- Back cover of a sealed gear unit: holds the input bearing and carries the motor bracket.
- Datum: its seat on a fixed steel rim, positive into the unit.
- Rim: 79.98 mm across, 2.2 mm thick, bore 64 mm; beyond it an 80 mm ring, to be centred without play.
- On a 74 mm circle: twelve M3 through-bolts from 0°, four M2.5 threads in the ring from 15°, a 2 mm dowel at 75° entering 1.9 mm.
- Bearing: 10 x 22 x 6 mm, its back 2.2 mm forward. A fixed sleeve of 42 mm bore surrounds it; a turning hub begins 14.7 mm forward.
- Shaft seal, 9 x 18 x 4 mm, changed from outside.
- Motor bracket: 50 mm h7 pilot, 3 mm high; six M3 screws on a 42 mm circle, removed separately.
- Thrust about 64 N; IP54; at most 95 mm across.
- 1,500 a year.

This cover lines up the shaft with the gear, so the bearing seat and the skirt that centres the cover are finished in one chucking. It is turned from C45 bar and blackened.

- The skirt is 4.5 mm long with a 79.99 mm bore. It passes the 2.2 mm rim and presses on 2.3 mm of the ring behind it. The outside is 82 mm.
- A 28 mm hub reaches 8.5 mm forward from the seat, inside the sleeve, and holds the whole bearing, well clear of the turning hub. The bearing's outer ring rests on a shoulder with a 19.5 mm bore, which takes the thrust.
- The seal sits in an 18 mm bore, 4.7 mm deep from outside.
- The bracket's M3 threads are blind. About 1 mm of steel stays under the drill points, so no grease leaks.
- A face groove 1.1 mm deep squeezes a 1.5 mm O-ring against the rim.
- Heads of the M2.5 screws sink 2.7 mm into the 4.5 mm flange.

The part in build123d (millimetres):

```python
"""Input cover."""

import math
from build123d import *

EDGE = 0.2  # broken edge
LEAD = 0.3  # lead-in of seats and spigots
PILOT_TIGHT = 0.01
DRILL_POINT = 140
RUN_OUT = 3  # pitches of drilled hole under a blind thread
SCREWS = {
    2: dict(pitch=0.4, hole=2.4, bore=4.4, sink=2.4, head=3.8, socket=1.5),
    2.5: dict(pitch=0.45, hole=2.9, bore=5.0, sink=2.7, head=4.5, socket=2.0),
    3: dict(pitch=0.5, hole=3.4),
}
HOST_M = 3  # the host machine's through-bolts, clearance to ISO 273 medium; the bracket's screws are M3 too
HOST_HOLE = SCREWS[HOST_M]["hole"]
HOLE_EDGE = 0.1
HOUSING_PCD, HOUSING_HOLES = 74, 12
STACK_SCREWS = 4  # M2.5, into the ring
INPUT_M = 2.5
INPUT_SCREW_FIRST = 15
DOWEL_HOLE = 2.05
DOWEL_DRILL = 1.9
DOWEL_RUN_OUT = 0.6
HOUSING_DOWEL_DEPTH = 2.5
HOUSING_DOWEL_AT = 75
OUTER_D = 80
OUTER_EDGE = 0.4
SHAFT_SEAL_D = 18
SHAFT_SEAL_DEPTH = 4.7
COVER_GROOVE = (64.1, 68.1, 1.1)
RIM_T = 2.2
BACK_BEARING = (10, 22, 6)  # 6900
BACK_BEARING_Z = 0
INPUT_D = 82
INPUT_T, INPUT_SKIRT = 4.5, 4.5
MOUNT_D, MOUNT_H = 50, 3  # h7 pilot of the motor bell or belt bracket, true to the bearing seat within 0.02
MOUNT_PCD, MOUNT_HOLES, MOUNT_THREAD = 42, 6, 4.5  # blind M3 threads: the drive comes off without the host's bolts
HUB_D, HUB_L, HUB_BLEND = 28, 8.5, 1
SHOULDER_D, SHOULDER_L, WEB_BORE = 19.5, 0.8, 15
INPUT_Z = -RIM_T
BEARING_SEAT = BACK_BEARING_Z - INPUT_Z
MOUNT_FACE = -INPUT_T - MOUNT_H
SEAL_SEAT = MOUNT_FACE + SHAFT_SEAL_DEPTH


def turned(*corners):
    """Half the section of a turned piece. A corner is (diameter, z) or (diameter, z, chamfer); a negative chamfer is a radius."""
    with BuildSketch(Plane.XZ) as section:
        Polygon(*[(d / 2, z) for d, z, *_ in corners], align=None)
        for d, z, size in [c for c in corners if len(c) == 3]:
            corner = section.vertices().sort_by_distance((d / 2, z, 0))[0]
            chamfer(corner, size) if size > 0 else fillet(corner, -size)
    return section.sketch


def circle_of(pcd, count, first=0):
    """The (x, y) of evenly spaced holes."""
    turns = [math.radians(first + 360 * k / count) for k in range(count)]
    return [(pcd / 2 * math.cos(t), pcd / 2 * math.sin(t)) for t in turns]


def on_face(z, places, outward=1):
    """Places on the face at z, for holes that go in against its outward direction."""
    return Locations(*[Location((x, y, z), (0 if outward > 0 else 180, 0, 0)) for x, y in places])


def point_length(d):
    return d / 2 / math.tan(math.radians(DRILL_POINT / 2))


def tap_drill(m):
    return round(m - SCREWS[m]["pitch"], 2)


def drilled_depth(m, thread):
    return thread + RUN_OUT * SCREWS[m]["pitch"]


def blind_hole(d, depth, drill, drilled):
    """A chamfered hole of d over the run-out and point of its drill."""
    with BuildPart() as hole:
        revolve(turned((0, 0), (d + 2 * LEAD, 0), (d, -LEAD), (d, -depth), (drill, -depth), (drill, -drilled), (0, -drilled - point_length(drill))), Axis.Z)
    return hole.part


def blind_thread(m, depth):
    return blind_hole(m, depth, tap_drill(m), drilled_depth(m, depth))


def dowel_hole(depth):
    """Reamed for a slip fit."""
    return blind_hole(DOWEL_HOLE, depth, DOWEL_DRILL, depth + DOWEL_RUN_OUT)


def counterbores(m, through):
    CounterBoreHole(SCREWS[m]["hole"] / 2, SCREWS[m]["bore"] / 2, SCREWS[m]["sink"], through)


def face_groove(groove, z, outward):
    inside, outside, depth = groove
    return turned((inside, z), (outside, z), (outside, z - outward * depth), (inside, z - outward * depth))


HOUSING_BOLTS = circle_of(HOUSING_PCD, HOUSING_HOLES)
INPUT_SCREWS = circle_of(HOUSING_PCD, STACK_SCREWS, INPUT_SCREW_FIRST)
HOUSING_DOWEL = circle_of(HOUSING_PCD, 1, HOUSING_DOWEL_AT)
MOUNT_BOLTS = circle_of(MOUNT_PCD, MOUNT_HOLES)

skirt_bore, web = OUTER_D - PILOT_TIGHT, BEARING_SEAT - SHOULDER_L
with BuildPart() as cover:
    revolve(turned(
        (SHAFT_SEAL_D, MOUNT_FACE, OUTER_EDGE), (MOUNT_D, MOUNT_FACE, LEAD), (MOUNT_D, -INPUT_T),
        (INPUT_D, -INPUT_T, OUTER_EDGE), (INPUT_D, INPUT_SKIRT, EDGE), (skirt_bore, INPUT_SKIRT, LEAD), (skirt_bore, 0),
        (HUB_D, 0, -HUB_BLEND), (HUB_D, HUB_L, LEAD), (BACK_BEARING[1], HUB_L, LEAD), (BACK_BEARING[1], BEARING_SEAT), (SHOULDER_D, BEARING_SEAT),
        (SHOULDER_D, web), (WEB_BORE, web), (WEB_BORE, SEAL_SEAT), (SHAFT_SEAL_D, SEAL_SEAT)), Axis.Z)
    revolve(face_groove(COVER_GROOVE, 0, 1), Axis.Z, mode=Mode.SUBTRACT)
    with on_face(-INPUT_T, HOUSING_BOLTS, -1):
        CounterSinkHole(HOST_HOLE / 2, HOST_HOLE / 2 + HOLE_EDGE, INPUT_T, 90)
    with on_face(-INPUT_T, INPUT_SCREWS, -1):
        counterbores(INPUT_M, INPUT_T)
    with on_face(MOUNT_FACE, MOUNT_BOLTS, -1):
        add(blind_thread(HOST_M, MOUNT_THREAD), mode=Mode.SUBTRACT)
    with on_face(0, HOUSING_DOWEL):
        add(dowel_hole(HOUSING_DOWEL_DEPTH), mode=Mode.SUBTRACT)

result = cover.part
```
